- Turns a six-bowl food tray round a fixed post and shows two sensors where it stands.
- z = 0 is the top of a PET washer, radius 38.4 to 42.2 mm, that carries it; the housing's deck is 0.5 mm lower.
- Post: 37 mm across, tapering by 0.6° upward. A fixed flange, 32.5 mm in radius, covers it at z = 14.5 mm.
- Drive: a nylon pinion, 15 teeth of module 1, z = 1 to 7.5 mm, 30 mm off axis at −40° (bearings run anticlockwise from x, seen from above). The ring turns at a fifth of its speed.
- Tray: a hexagonal hole, 88.6 mm across flats, with a corner at 0° whenever a bowl stands at its station, over a seat at z = 10 mm as wide as possible. Fins on the tray hang outside radius 55.6 mm.
- Infrared slot sensors at radius 47 mm, 10° apart, at 220° and 230°: slots 3 mm wide, floor at −0.5, tops at 2.9 mm. Six stations, one of them home.
- A spill rib stands at radius 51.1 to 52.6 mm, up to z = 2.5 mm.
- 0.7 N m, 25 N down. 30,000 a year.

Teeth, bearing, tray seat and flags have to agree in angle and height, so one injection moulding forms them all. Acetal slides well on the post and runs well with the nylon pinion; carbon pigment makes it opaque to infrared.

The ratio asks for 75 internal teeth of module 1. At 0.7 N m they carry 0.7 / 0.0375 = 19 N. The lower end of the toothed rim is the running face on the washer. A hub of 37.5 mm bore gives 0.25 mm of play a side on the post, and the top, at 14.2 mm, stays 0.3 mm under the flange that traps the ring.

The seat is 2 mm thick at z = 10, with a hexagon of 88 mm above it, so the tray drops on with 0.3 mm a side. The outer skirt, 55 mm in radius, hangs outside the spill rib.

Six flags hang to 0.5 mm above the washer's level. Five span 4° and darken one sensor. The sixth spans 14° and darkens both, which marks home without a third sensor.

The model, in CadQuery:

```python
"""Drive ring. From the face that runs on the thrust washer."""

from math import acos, cos, degrees, pi, radians, sin, tan
import cadquery as cq


def polar(radius, angle):
    return radius * cos(radians(angle)), radius * sin(radians(angle))


WALL = 2.0
DRAFT = 1.0
FINE_DRAFT = 0.6  # ribs, bosses and bores
PLAY = 0.25  # a side, between mouldings
STATIONS = 6
HEX_AF = 88
HEX_H = 4.2
DECK_Z = 53.5
RING_R = 55
RING_Z = 64
SPIGOT_R = 18.5
WASHER_T = 1
WASHER_SINK = 0.5
TRACK_Z = DECK_Z - WASHER_SINK + WASHER_T
FLAG_R, FLAG_SPAN, SENSOR_ANGLE, SENSOR_SPLIT = 47, 4, 225, 10
RING_M = 1
RING_TEETH = 75
BACKLASH = 0.1
OUTPUT_ANGLE = -40
PINION_Z = 55
PINION_W = 6.5


def slope(length, angle=DRAFT):
    return abs(length) * tan(radians(angle))


def peg(d, z0, z1, draft=FINE_DRAFT):
    """Round features, d across at z0, that narrow by their draft toward z1."""
    height = z1 - z0
    return cq.Workplane(obj=cq.Solid.makeCone(d / 2, d / 2 - slope(height, draft), height, cq.Vector(0, 0, z0)))


def hexagon(flats, radius):
    corners = [polar(flats / 2 / cos(pi / 6), 60 * k) for k in range(6)]
    return cq.Sketch().polygon([*corners, corners[0]]).vertices().fillet(radius)


def gear_outline(module, teeth, turn=0, tip=1, root=1.25, thin=BACKLASH):
    """Involute teeth of 20 degrees, one of them at the bearing turn; thin comes off each tooth's thickness."""
    pitch, angle = module * teeth / 2, radians(20)
    base, r1, r0 = pitch * cos(angle), pitch + tip * module, pitch - root * module

    def involute(a):
        return tan(a) - a

    def half(r):
        return degrees((module * pi / 2 - thin) / 2 / pitch + involute(angle) - involute(acos(base / r)))

    flank = (r0, (r0 + r1) / 2, r1)
    flat = cq.Workplane("XY")
    for k in range(teeth):
        at = turn + 360 * k / teeth
        up = [polar(r, at - half(r)) for r in flank]
        down = [polar(r, at + half(r)) for r in flank[::-1]]
        flat = flat.lineTo(*up[0]) if k else flat.moveTo(*up[0])
        flat = flat.threePointArc(*up[1:]).lineTo(*down[0]).threePointArc(*down[1:])
    return flat.close()


plate, top, pitch = RING_Z - TRACK_Z, RING_Z + HEX_H - TRACK_Z, RING_M * RING_TEETH / 2
teeth = PINION_Z + PINION_W + 0.3 - TRACK_Z

ring = (
    cq.Workplane("XZ")
    .polyline([
        (RING_R, 0),
        (RING_R - 0.2, plate),
        (0, plate),
        (0, plate - WALL),
        (RING_R - 1.95, plate - WALL),
        (RING_R - 1.8, 0),
    ])
    .close()
    .revolve(360, (0, 0, 0), (0, 1, 0))
    .edges(cq.selectors.RadiusNthSelector(0))
    .fillet(0.5)
    .edges(">Z")
    .fillet(1.5)
)
ring = ring.union(
    cq.Workplane("XY", origin=(0, 0, plate)).placeSketch(hexagon(HEX_AF, 4)).extrude(top - plate, taper=DRAFT)
)
ring = ring.faces(">Z").edges().chamfer(0.8)
ring = ring.cut(
    cq.Workplane("XY", origin=(0, 0, plate - WALL))
    .placeSketch(hexagon(HEX_AF - 2 * WALL, 2))
    .extrude(top - plate, taper=DRAFT)
)

# Internal gear, hub and position flags
gear = gear_outline(RING_M, RING_TEETH, OUTPUT_ANGLE, tip=1.25, root=0.7, thin=-1.5 * BACKLASH).extrude(teeth)
ring = (
    ring.union(peg(2 * pitch + 6, 0, top - WALL, -FINE_DRAFT))
    .cut(gear)
    .cut(peg(2 * pitch - 1.8, teeth, top - WALL, DRAFT))
    .union(peg(2 * SPIGOT_R + 4, 0.6, top - WALL, -FINE_DRAFT))
    .cut(peg(2 * (SPIGOT_R + PLAY), 0.6, top))
    .cut(peg(2 * (SPIGOT_R + PLAY + 0.4), 0.6, 1.1, 45))
)
lean = slope(plate - WALL - 0.5, FINE_DRAFT)
for k in range(STATIONS):
    span = FLAG_SPAN + SENSOR_SPLIT * (k == 0)  # the home flag darkens both sensors
    start = SENSOR_ANGLE + 360 * k / STATIONS - (SENSOR_SPLIT + FLAG_SPAN) / 2
    flag = (
        cq.Workplane("XZ")
        .polyline([
            (FLAG_R - 0.7, plate - WALL),
            (FLAG_R + 0.7, plate - WALL),
            (FLAG_R + 0.7 - lean, 0.5),
            (FLAG_R - 0.7 + lean, 0.5),
        ])
        .close()
        .revolve(span, (0, 0, 0), (0, 1, 0))
        .rotate((0, 0, 0), (0, 0, 1), start)
    )
    ring = ring.union(flag)

result = ring
```
